- Earthed screen between two flat coils and the ceramic window of a plasma chamber. It must stop the coils' electric field but let their magnetic field, at 13.56 MHz, through.
- Datum: the window's top face, on its axis. The window is 540 across and flush with the aluminium lid ring around it, whose bare top is the earth.
- The coils' turns lie between 56 and 219 from the axis, their undersides 22.5 above the datum.
- A coil housing, 580 square outside with corners of radius 110, stands on the screen's rim and presses it down.
- Four clamping rods, 8 across, pass at ±275, ±275.
- A gas injector's collar, 60 across, comes up on the axis.
- Dry, fan-cooled air. Quantity: 360 a year.

A plain sheet would stop both fields: the coils would drive a current round in it that cancels their own. Radial slots cut across that path, while the metal between them stays earthed and still holds back the electric field.

There are 18 slots, 6 wide. They run from 47 to 253 mm from the axis, and so reach past the innermost and outermost turns. Near the centre about 11 mm of metal remains between them, and a closed hub and rim hold the sheet together.

The outline repeats the housing's, 580 square with 110 corners, so the housing clamps the whole rim against the lid ring. That makes the earth contact without a single screw, and the rounded corners keep 20 mm from the rods. The middle hole is 61 for the 60 collar.

Aluminium 5052 is left bare for contact. At 13.56 MHz the current keeps to some 0.03 mm of the surface, so 1.52 mm sheet is ample. It is laser cut and stays flat; 360 a year would not pay for a punch.

The model, in CadQuery:

```python
"""Slotted shield."""

import cadquery as cq

SHIELD_T = 1.52
COLLAR_D = 60
SHIELD_SLOTS = 18
SHIELD_SLOT_R = 50
SHIELD_SLOT_W = 6
SHIELD_SLOT_L = 200
HOUSING_HALF = 290
HOUSING_R = 110


shield = (
    cq.Workplane("XY")
    .rect(2 * HOUSING_HALF, 2 * HOUSING_HALF)
    .extrude(SHIELD_T)
    .edges("|Z")
    .fillet(HOUSING_R)
    .faces(">Z")
    .workplane(origin=(0, 0, SHIELD_T))
    .hole(COLLAR_D + 1)
    .faces(">Z")
    .workplane(origin=(0, 0, SHIELD_T))
    .polarArray(SHIELD_SLOT_R + SHIELD_SLOT_L / 2, 0, 360, SHIELD_SLOTS)
    .slot2D(SHIELD_SLOT_L + SHIELD_SLOT_W, SHIELD_SLOT_W)
    .cutThruAll()
)

result = shield
```
